When a gripper's jaws reach 90°, the crosshead that drives them must land on something solid. This part bridges the open jaw end of the housing and takes that blow. Datum: centre of its stop face; y runs across the jaw slot.

- Seat in the housing: 26.4 (x) × 28.4 mm (y), corners 3.7 mm, 1.44 mm deep.
- Fastened by four countersunk M2.5 screws at (±9.5, ±10.5).
- The crosshead lands on it with a foot 21.95 mm round, trimmed to 19 mm in x and split by a 7 mm slot along x. At other settings a 5 mm screw head lands at the centre instead.
- Load: up to 2.8 kN away from the housing, in either case.
- A 2 mm hexagon key must reach that screw head through the centre.
- The jaw slot is 14 mm wide. Within it, the fingers need all the room beyond x = ±8.
- It may stand at most 2.5 mm out of the housing.
- 1,000 a year.

The worst case is the small screw head in the middle, with the plate hanging from its screws. Each pair carries 1.4 kN at 10.5 mm from the centre, so the bending moment is 14.7 N m.

With the fingers from x = ±8 outward, the waist is kept to 14 mm, and the key needs a 2.8 mm hole. At 3 mm thick, the remaining 11.2 mm have a section modulus of 16.8 mm³, and the stress is 875 MPa. Structural steel would bend. Wear plate of 450 HB yields at roughly 1,200 MPa and also resists denting. A 2.5 mm plate would reach 1,260 MPa. Three millimetres stand 1.56 mm out of the housing.

The flat outline is laser-cut, then drilled and countersunk in a jig, and blackened. It measures 26 × 28 mm, with 0.2 mm of play all round in its seat. The inner corners of the waist are rounded to 1.5 mm. Each screw sees 700 N, about 206 MPa.

The model, in FreeCAD:

```python
"""Stop cap."""

import FreeCAD as App
import Part
from FreeCAD import Vector

M25_CLEAR = 2.7
SLOT_W = 14
CAP_L = 26
CAP_W = 28
CAP_T = 3
CAP_R = 3.5
CAP_WAIST = 14
CAP_BLEND = 1.5
CAP_HOLE = 2.8
STOP_SCREW_X, STOP_SCREW_Y, CAP_SINK_D = CAP_L / 2 - CAP_R, CAP_W / 2 - CAP_R, 5.6  # ISO 10642 M2.5


def make_cap_outline():
    x, y = CAP_L / 2, CAP_W / 2
    waist, slot = CAP_WAIST / 2, SLOT_W / 2
    corners = [
        (Vector(x, -y, 0), CAP_R),
        (Vector(x, -slot, 0), CAP_BLEND),
        (Vector(waist, -slot, 0), CAP_BLEND),
        (Vector(waist, slot, 0), CAP_BLEND),
        (Vector(x, slot, 0), CAP_BLEND),
        (Vector(x, y, 0), CAP_R),
        (Vector(-x, y, 0), CAP_R),
        (Vector(-x, slot, 0), CAP_BLEND),
        (Vector(-waist, slot, 0), CAP_BLEND),
        (Vector(-waist, -slot, 0), CAP_BLEND),
        (Vector(-x, -slot, 0), CAP_BLEND),
        (Vector(-x, -y, 0), CAP_R),
    ]

    # Every corner is square, so each arc starts and ends one radius from it
    arcs = []
    for i, (corner, radius) in enumerate(corners):
        to_last = (corners[i - 1][0] - corner).normalize()
        to_next = (corners[(i + 1) % len(corners)][0] - corner).normalize()
        inward = to_last + to_next
        centre = corner + inward * radius
        middle = centre - inward * (radius / inward.Length)
        arcs.append((corner + to_last * radius, middle, corner + to_next * radius))

    edges = []
    for i, (start, middle, end) in enumerate(arcs):
        edges.append(Part.LineSegment(arcs[i - 1][2], start).toShape())
        edges.append(Part.Arc(start, middle, end).toShape())
    return Part.Face(Part.Wire(edges))


outline = make_cap_outline()
cap = outline.extrude(Vector(0, 0, -CAP_T))

holes = [Part.makeCylinder(CAP_HOLE / 2, CAP_T, Vector(0, 0, -CAP_T))]
sink_depth = (CAP_SINK_D - M25_CLEAR) / 2  # 90 degree countersink
for x in (-STOP_SCREW_X, STOP_SCREW_X):
    for y in (-STOP_SCREW_Y, STOP_SCREW_Y):
        under = Vector(x, y, -CAP_T)
        holes.append(Part.makeCylinder(M25_CLEAR / 2, CAP_T, under))
        holes.append(Part.makeCone(CAP_SINK_D / 2, M25_CLEAR / 2, sink_depth, under))
for hole in holes:
    cap = cap.cut(hole)

result = cap.removeSplitter()
Part.show(result)
```
